In a two-cell drone battery the upper cell's minus has to reach the protection board, with the whole pack current of 17 A at peak and 5.7 A steady. Measured from the midpoint between the two cell axes, in the plane of the cell ends, the flat minus face is centred 9.4 mm up. The board's outer face stands 8.1 mm to the side and its end 0.5 mm inside the plane. The pad is centred 1.8 mm up; another conductor's joint ends 0.5 mm below the midpoint and needs 1 mm of air. We build 200 packs a year.

Full current over a short way: the path from the cell's centre to the board is about 11 mm, so steel will do, and steel spot-welds well to a cell. I use nickel-plated DC01, 0.2 mm thick, laser cut with one bend.

The outline runs slantwise straight to the pad. It is about 6.4 mm wide at the weld and still 4.9 near the board. At 0.14 µΩ m that part has about 1.1 mΩ; the neck, which narrows to the lap's 2.6 mm, and the bend add about 0.9. That gives about 2 mΩ, or 0.6 W at the peak and 0.065 W in steady use, which steel still bears.

At the board it becomes a lap of 2.6 mm, whose lower edge is 0.5 mm above the midpoint, exactly 1 mm from the other joint. The lap is bent with a 0.4 mm inner radius and lies 3.8 mm along the pad, where it is soldered.

The model, in OpenSCAD:

```openscad
// Cell tab. x points to the board's side, y up and z out of the pack; z = 0 is the plane of the cell ends.
// The origin lies 20.8 mm (WAIST_Z) below the midpoint between the cell axes.

$fn = 96;
eps = 0.01;

CELL_D = 18.4;
CELL_Z0 = 11.4;
LINER_T = 0.2;
CELL_PITCH = CELL_D + 2 * LINER_T;
CELL_Z1 = CELL_Z0 + CELL_PITCH;
WAIST_Z = CELL_Z0 + CELL_PITCH / 2;
STRIP_T = 0.2;
STRIP_BEND_R = 0.4;
GUARD_Y = 7.1;
GUARD_T = 1;
// ends of the strips, folded onto the protection board's pads
LAP_L = 4.5;
LAP_W = 2.6;
LAP_GAP = 1;
LAP_Y = GUARD_Y + GUARD_T - STRIP_BEND_R;  // where a lap's bend begins
TAB_LAP = WAIST_Z + (LAP_W + LAP_GAP) / 2;
TAB_FLAT = [
    [-3, CELL_Z1 - 1],
    [3, TAB_LAP - LAP_W / 2],
    [LAP_Y, TAB_LAP - LAP_W / 2],
    [LAP_Y, TAB_LAP + LAP_W / 2],
    [LAP_Y - 0.6, TAB_LAP + LAP_W / 2],
    [2, CELL_Z1 + 3],
    [-3, CELL_Z1 + 3]
];

// An end that runs on along x from the origin, on the inner face, and is bent square toward y.
module bent_end(length, width) {
    outer = STRIP_BEND_R + STRIP_T;
    linear_extrude(width, center = true) {
        translate([0, STRIP_BEND_R])
            intersection() {
                difference() {
                    circle(outer);
                    circle(STRIP_BEND_R);
                }
                translate([0, -outer])
                    square(outer);
            }
        translate([STRIP_BEND_R, STRIP_BEND_R])
            square([STRIP_T, length - outer]);
        // root, sunk into the flat
        translate([-eps, -STRIP_T])
            square([eps, STRIP_T]);
    }
}

union() {
    linear_extrude(STRIP_T)
        polygon(TAB_FLAT);
    translate([LAP_Y, TAB_LAP, 0])
        rotate([-90, 0, 0])
            bent_end(LAP_L, LAP_W);
}
```
